Between a shaker's lid and the rim of its steel cup lies a soft ring. It cushions the closing lid and keeps splashes in while the robot shakes; a separate wiper deeper in the cup holds back most of the drink.

- Datum: the lid's axis; mm.
- Cup rim: turned outward to radius 46.5, with a flat about 1 wide at its edge.
- Lid: flat underside of radius 48. Below it is a groove 2 high with a floor of radius 34, above a plug of radius 37 that the ring is pulled over.
- The lid presses with 32 N, and its height allows for a squeeze of 0.2.
- It touches drink, citrus and alcohol, and comes off for washing.
- 3,000 a year, plus spares.

With only 32 N to press with, the ring must be soft. On a flat about 1 mm wide at radius 46 that is some 0.1 MPa, so I take food-grade silicone of 20 Shore A; the squeeze of 0.2 mm is to be checked on samples.

A flat ring is enough, cut from 2 mm sheet with a steel-rule die. Sheet of this thickness fills the groove's height, so the ring can't tilt.

The outside is 94 mm across, 0.5 mm beyond the rim all round, and stays within the lid's edge. The bore is 67 mm on a groove floor of 68 mm, so the ring holds itself by its own stretch, without glue that would trap dirt. To come off it passes the 74 mm plug, a stretch of 10%, which soft silicone takes easily.

The part in CadQuery (millimetres):

```python
"""Lid seal."""

import cadquery as cq

LID_R = 48
SEAL_THICK = 2
LID_NECK = 34
SEAL_R = (LID_NECK - 0.5, LID_R - 1)

result = (
    cq.Workplane("XY")
    .circle(SEAL_R[1])
    .circle(SEAL_R[0])
    .extrude(-SEAL_THICK)
)
```
